Through a round hatch in its top, a robot's dirty-water tank is inspected and rinsed. We need the ring that lines this hatch and carries the lid's seal. The tank is HDPE, 8 mm thick, with a 216 mm hole. Measured up from its outer face, a separate plastic deck lies at 20 to 23 mm with a 232 mm opening, and the lid's underside is at 23 mm. The lid carries a foam ring 6 mm thick, which should be squeezed by a third. Under 0.15 bar of vacuum the lid presses down with about 610 N. The joint to the tank has to be airtight and stand detergent; 300 rings a year.

The seal sets the height. Squeezed by a third, 6 mm of foam leaves 4 mm, so the ring's top must stand 19 mm above the tank for a lid at 23.

I turn it from HDPE pipe, which welds to the tank and wastes little, as most of the ring is already hollow. The lower part fills the 216 mm hole through the full 8 mm wall. Above it the ring steps out to 228 mm, and this 6 mm ledge rests on the tank, sets the height and takes the weld. It stays 2 mm clear of the deck's opening all round.

The bore is 206 mm, wide enough for an arm and a hose. That leaves a flat sealing face 10 mm wide, on which the lid's 610 N comes to 0.09 MPa. Small chamfers lead it into the hole and spare the foam.

The model, in CadQuery:

```python
"""Hatch collar."""

import cadquery as cq

VACUUM_WALL = 8
HATCH_HOLE = 216
COLLAR_D = 228
COLLAR_BORE = 206
COLLAR_H = 19

bore, hole, r = COLLAR_BORE / 2, HATCH_HOLE / 2, COLLAR_D / 2
collar = (
    cq.Workplane("XZ")
    .polyline([
        (bore, -VACUUM_WALL),
        (hole - 1, -VACUUM_WALL),
        (hole, 1 - VACUUM_WALL),
        (hole, 0),
        (r, 0),
        (r, COLLAR_H - 1),
        (r - 1, COLLAR_H),
        (bore, COLLAR_H),
    ])
    .close()
    .revolve(360, (0, 0), (0, 1))
)

result = collar
```
